Design the nut that draws together the inner rings of a preloaded bearing pair on a small ball screw.

Distances run along the screw from the inner ring's face toward the motor:

- Screw thread M4 × 0.5.
- Inner ring: 4 mm bore, 6.3 mm across its face. The outer ring mustn't be touched.
- From 0 to 1.5 mm the housing leaves only a 9 mm hole. Beyond that it opens to 18 mm.
- A coupling begins at 4.6 mm and turns with the screw.
- A spanner comes in from above, beyond the 9 mm hole.
- Thrust up to 335 N from the motor, and 800 N in a blow against the slide's hard stop; 1,200 rpm, frequent reversals; it must not work loose.

The stage uses three, and 200 stages are built a year, so 600 nuts are needed.

The ring lies behind a 9 mm hole, into which no spanner reaches. The nut therefore gets a collar, 6 mm in diameter and 1.8 mm long, which reaches through and presses on the inner ring alone. It holds the hexagon 0.3 mm clear of the housing.

The hexagon is 7 mm over flats, as on an ordinary M4 nut, and 2.5 mm thick. Its corners measure 8.1 mm and turn freely in the 18 mm bore. An ordinary 7 mm spanner, whose head is about 16 mm wide, goes in with 1 mm to spare on each side. A 12 mm hexagon would leave 3 mm beside each flat, too little for an ordinary 12 mm spanner, whose head is about 26 mm wide, and would need a spanner of its own. The nut is tightened before the coupling goes in. In all the nut is 4.3 mm long, which leaves 0.3 mm to the coupling and uses the room for thread: more than eight pitches of 0.5 mm.

It is turned from stainless 303 hexagon bar. Collar, bearing face and thread are cut in one chucking, so the face runs square to the thread and doesn't tilt the rings. Threadlocker secures it against the reversals.

The model, in FreeCAD:

```python
"""Lock nut. z = 0 is the hexagon's end toward the coupling; the collar's end, at z = 4.3, bears on the inner ring."""

import math

import FreeCAD as App
import Part
from FreeCAD import Vector

BEARING_BORE = 4
LOCK_NUT_AF = 7  # the head of an ordinary 7 mm spanner goes into the 18 mm bore
LOCK_NUT_T = 2.5
COLLAR_D, COLLAR_L = 6, 1.8  # of the lock nut, on the inner ring
LOCK_NUT_L = LOCK_NUT_T + COLLAR_L

corner_r = LOCK_NUT_AF / 2 / math.cos(math.radians(30))
corners = [
    Vector(corner_r * math.cos(math.radians(a)), corner_r * math.sin(math.radians(a)), 0)
    for a in range(0, 360, 60)
]
hexagon = Part.Face(Part.makePolygon(corners + corners[:1]))

nut = hexagon.extrude(Vector(0, 0, LOCK_NUT_T))
nut = nut.fuse(Part.makeCylinder(COLLAR_D / 2, LOCK_NUT_L)).removeSplitter()
nut = nut.cut(Part.makeCylinder(BEARING_BORE / 2, LOCK_NUT_L + 2, Vector(0, 0, -1)))  # M4 x 0.5

result = nut
Part.show(result)
```
